This is the visible button of an oil spray nozzle, and it holds the nozzle together. Datum: spray axis, z forward from the disc's back face; mm.

- Seat: a recess of ø16.2 with its floor at z 0. The floor is 1.5 thick and has a window 10.8 high and 7.8 wide.
- Spray insert: a ø5 face reaches z 1.8. Its collar, 7.5 high, 6.6 wide and 1 thick, lies behind z 0. Hold it from moving forward or turning.
- The spray leaves the insert at z 1.35 as a level fan; leave at least 60 degrees free on each side.
- Nozzle barrel behind: ø7.6, from z −1 to −10.4. Above and below it has a latch 4 wide, reaching 4.55 from the axis, with a square back at z −6.2 and a ramp that ends at z −4.2.
- At full pressure the oil pushes insert and barrel apart with 37 N.
- Make 200,000 a year; the disc is wiped and washed daily.

The 37 N tries to drive the insert out through the disc, so disc and barrel must pull on each other directly. Two legs, 1.3 mm thick and 7.6 mm wide, reach back 8 mm through the window, and their own windows snap over the latches. Beside each window about 4 mm² of leg is left, so 18 N a leg makes 5 MPa, low for PP.

Snapping spreads a leg by about 0.64 mm. Over 6.2 mm that is 1.5 × 1.3 × 0.64 / 6.2² = 3% strain, acceptable for a single assembly. The collar's flats lie between the legs, which keeps the fan level.

The hole is 5.2 mm across, so the collar bears on the disc's back. In front it opens into a recess 6.4 mm across at the face, with a keyhole tail below. The recess edge lies 1.25 mm ahead of the slit and 3.2 mm out, which leaves the fan 68 degrees a side. Two side cores form the leg windows.

The part in FreeCAD (millimetres):

```python
"""Nozzle disc."""

import math

import FreeCAD as App
import Part
from FreeCAD import Vector

DRAFT = 0.6
PLAY = 0.2
DISC_R = 8
DISC_T = 2.6
RECESS_R = 3.2
RECESS_Z = 0.9
KEYHOLE_L = 5.6
INSERT_R = 2.5
BARREL_R = 3.8
LEG_T = 1.3
LEG_L = 8
LATCH_Z = -6.2
LATCH_W = 4
LATCH_L = 2

# the top of the disc is slightly domed, with a radius of 20
inner = Vector(RECESS_R, 0, DISC_T)
outer = Vector(DISC_R, 0, DISC_T - 1)
chord = outer - inner
sag = 20 - math.sqrt(20**2 - (chord.Length / 2) ** 2)
crown = (inner + outer) * 0.5 + Vector(-chord.z, 0, chord.x) * (sag / chord.Length)

outline = Part.makePolygon([
    outer,
    Vector(DISC_R, 0, 0),
    Vector(INSERT_R + 0.1, 0, 0),
    Vector(INSERT_R + 0.1, 0, RECESS_Z),
    Vector(RECESS_R - 0.2, 0, RECESS_Z),
    inner,
])
dome = Part.Arc(inner, crown, outer).toShape()
profile = Part.Face(Part.Wire(outline.Edges + [dome]))
disc = profile.revolve(Vector(0, 0, 0), Vector(0, 0, 1), 360)

# two legs, whose windows snap over the nozzle body's latches
inset = LEG_L * math.tan(math.radians(DRAFT))
leg = Part.makeWedge(
    -LEG_T / 2, 0, -BARREL_R, -BARREL_R + inset, -LEG_T / 2 + inset,
    LEG_T / 2, LEG_L, BARREL_R, BARREL_R - inset, LEG_T / 2 - inset,
)
leg.rotate(Vector(0, 0, 0), Vector(1, 0, 0), -90)
leg_x = (2 * BARREL_R + LEG_T + 0.1) / 2
legs = [leg.translated(Vector(x, 0, 0)) for x in (-leg_x, leg_x)]

windows = Part.makeBox(
    2 * DISC_R, LATCH_W + PLAY, LATCH_L + PLAY,
    Vector(-DISC_R, -(LATCH_W + PLAY) / 2, LATCH_Z),
)

# the tail of the keyhole
sides = Part.makePolygon([
    Vector(-(KEYHOLE_L - 1.2), -1.2, RECESS_Z),
    Vector(0, -1.2, RECESS_Z),
    Vector(0, 1.2, RECESS_Z),
    Vector(-(KEYHOLE_L - 1.2), 1.2, RECESS_Z),
])
end = Part.Arc(
    Vector(-(KEYHOLE_L - 1.2), 1.2, RECESS_Z),
    Vector(-KEYHOLE_L, 0, RECESS_Z),
    Vector(-(KEYHOLE_L - 1.2), -1.2, RECESS_Z),
).toShape()
keyhole = Part.Face(Part.Wire(sides.Edges + [end])).extrude(Vector(0, 0, DISC_T))

result = disc.multiFuse(legs).cut(windows).cut(keyhole).removeSplitter()
Part.show(result)
```
